Three of these gears run between a central sun and a fixed outer ring, so we need 9,000 a year.

The sun has 24 teeth and is 15 mm wide; the ring has 96 and is 14 mm wide. Both are module 0.5 with a 20° pressure angle. The gear's axis lies 15 mm from the sun's. Sun teeth are made 0.015 mm thin and ring teeth 0.020 mm. I want about 0.03 mm of play at each mesh.

It turns on twelve loose needles, 2 × 11.8 mm, round a hardened 6 mm pin, with 0.01 mm of play. A 13.2 mm slot holds it along the axis, with a 0.5 mm washer at each end.

The worst load is 890 N at each mesh, together 1,780 N on the needles. Continuous load is half that, at about 2,100 rpm on the pin, in grease, both ways.

The centre distance fixes 36 teeth. Flanks and needle track both need a hard surface over a tough core, so the gear is case-hardened 16MnCr5. The case must stay thin: a tooth is only 0.77 mm thick at the pitch circle, and 0.3 mm from each side would leave 0.17 mm of core.

The 10.01 mm bore is the needles' outer raceway: 6 + 2 × 2 mm plus the play. It is ground true to the pitch circle, to JS5. From bore to tooth root 3.4 mm of wall remains.

At 12 mm wide the gear keeps 0.2 mm of end play between its washers, and it stays inside the width of both mating gears. Teeth are 0.015 mm thin, for 0.030 mm of play at the sun and 0.035 mm at the ring. The tooth ends have 0.5 mm chamfers. After hobbing and hardening, the flanks are honed to size outside.

CAD program (CadQuery, mm):

```python
"""Planet."""

from math import acos, cos, pi, radians, sin, tan
import cadquery as cq

MODULE, PRESSURE_ANGLE, TOOTH_CHAMFER = 0.5, 20, 0.5
THINNER = 0.015
PLANET_TEETH = 36
PLANET_W, PLANET_BORE = 12, 10.01


def turned(point, angle):
    """The point turned about the origin by an angle in degrees."""
    (x, y), a = point, radians(angle)
    return x * cos(a) - y * sin(a), x * sin(a) + y * cos(a)


def flank(teeth, r, thinner):
    """The point at radius r on the involute flank of a tooth that lies on +x."""
    pitch_r, alpha = MODULE * teeth / 2, radians(PRESSURE_ANGLE)
    roll = acos(min(1, pitch_r * cos(alpha) / r))
    half = (pi * MODULE / 2 - thinner) / (2 * pitch_r) + tan(alpha) - alpha - tan(roll) + roll
    return r * cos(half), r * sin(half)


def toothed(teeth, below=1.25, above=1, thinner=THINNER, root_round=0.3, tip_round=0):
    """A spur gear's outline; its depth below and above the pitch circle and the roundings' heights are in modules."""
    pitch_r = MODULE * teeth / 2
    root, tip = pitch_r - below * MODULE, pitch_r + above * MODULE
    start = max(root + root_round * MODULE, pitch_r * cos(radians(PRESSURE_ANGLE)))
    foot, middle, corner = [flank(teeth, r, thinner) for r in (start, pitch_r, tip - tip_round * MODULE)]
    low_foot, low_middle, low_corner = [(x, -y) for x, y in (foot, middle, corner)]
    pitch = 360 / teeth
    outline = cq.Workplane("XY").moveTo(*low_foot)
    for k in range(teeth):
        a = k * pitch
        outline = (
            outline
            .threePointArc(turned(low_middle, a), turned(low_corner, a))
            .threePointArc(turned((tip, 0), a), turned(corner, a))
            .threePointArc(turned(middle, a), turned(foot, a))
            .threePointArc(turned((root, 0), a + pitch / 2), turned(low_foot, a + pitch))
        )
    return outline.close()


def tooth_chamfer(teeth, z, way):
    """The ring that is turned off the teeth's ends at z; way is 1 if the teeth lie above z, -1 if below."""
    tip_r = MODULE * (teeth + 2) / 2
    inner, outer = tip_r - TOOTH_CHAMFER, tip_r + TOOTH_CHAMFER
    return (
        cq.Workplane("XZ")
        .polyline([(inner, z), (outer, z), (outer, z + way * 2 * TOOTH_CHAMFER)])
        .close()
        .revolve(360, (0, 0, 0), (0, 1, 0))
    )


planet = toothed(PLANET_TEETH).extrude(PLANET_W)
for z, way in ((0, 1), (PLANET_W, -1)):
    planet = planet.cut(tooth_chamfer(PLANET_TEETH, z, way))

result = planet.faces(">Z").workplane(origin=(0, 0, 0)).hole(PLANET_BORE)
```
